We need the plate that joins a robot arm to its steel pedestal column. Datum: the arm's upright axis, x forward.

- Below: a closed column of 6 mm steel sheet, 350 mm in x and 420 mm in y outside.
- Above: the arm's base on three feet at 0°, 120° and 240°. Each foot is 104 mm wide and reaches 226 mm out. It takes two M12 screws, 200 mm out along the foot and 25 mm to each side of its middle.
- Two 8 mm pins locate the base, 180 mm out at 120° and 240°.
- The base is hollow underneath within a 270 mm circle.

Braking the loaded arm tips the base with about 1,600 N·m. All three feet must stand on one true plane on the finished pedestal. Indoors, with some coolant spray. 150 a year.

The feet set the outline: 480 × 460 mm carries all three with a margin. I laser-cut it from 25 mm S235, which welds to the column.

Welding will pull the plate out of flat, so the top is faced to 23 mm afterwards, and the pin holes are reamed in the same holding. A 100 mm square round the 80 mm centre hole stays at 25 mm, because the pedestal is clamped there. It stands 2 mm proud inside the hollow base and touches nothing.

The front screws lie 25 mm outside the column wall, so the plate bends there. One foot pulls 1,600 ÷ 0.3 = 5.3 kN; over a 100 mm strip 23 mm thick that is about 15 MPa. The thickness also gives each M12 nearly two diameters of thread, tapped right through. The pin holes are 10 mm deep.

CAD program (CadQuery, mm):

```python
"""Top plate."""

import math
import cadquery as cq

DRILL_POINT = 140
TOP_PLATE = (480, 460, 23, 55)
TOP_STOCK, TOP_LAND = 2, 100  # faced off after welding, but for a square under the base where the pedestal is clamped
TOP_HOLE = 80
FEET = (0, 120, 240)
FOOT_BOLT_R = 200
FOOT_BOLT_GAP = 50
BOLT_THREAD = 12
DOWEL, DOWEL_DEPTH = 8, 10


def polar(r, angle):
    return r * math.cos(math.radians(angle)), r * math.sin(math.radians(angle))


def reamed(d, depth):
    """The room of a reamed hole below z = 0, with that of the drill that goes first."""
    r, drill_r, deep = d / 2, (d - 0.2) / 2, depth + 0.5
    tip = deep + drill_r / math.tan(math.radians(DRILL_POINT / 2))
    outline = [(0, 0), (r, 0), (r, -depth), (drill_r, -depth), (drill_r, -deep), (0, -tip)]
    return cq.Workplane("XZ").polyline(outline).close().revolve(360, (0, 0), (0, 1))


BOLT_ANGLE = math.degrees(math.atan2(FOOT_BOLT_GAP / 2, FOOT_BOLT_R))
FOOT_BOLTS = [polar(math.hypot(FOOT_BOLT_R, FOOT_BOLT_GAP / 2), a + s * BOLT_ANGLE) for a in FEET for s in (1, -1)]
FOOT_DOWELS = [polar(FOOT_BOLT_R - 20, a) for a in FEET[1:]]

width, height, thickness, corner = TOP_PLATE
land = cq.Workplane("XY").rect(TOP_LAND, TOP_LAND).extrude(thickness + TOP_STOCK)

result = (
    cq.Workplane("XY")
    .rect(width, height)
    .extrude(thickness)
    .edges("|Z")
    .fillet(corner)
    .union(land)
    .faces(">Z")
    .workplane(origin=(0, 0, 0))
    .hole(TOP_HOLE)
    .pushPoints(FOOT_BOLTS)
    .hole(BOLT_THREAD)
)

dowel_hole = reamed(DOWEL, DOWEL_DEPTH)
for x, y in FOOT_DOWELS:
    result = result.cut(dowel_hole.translate((x, y, thickness)))
```
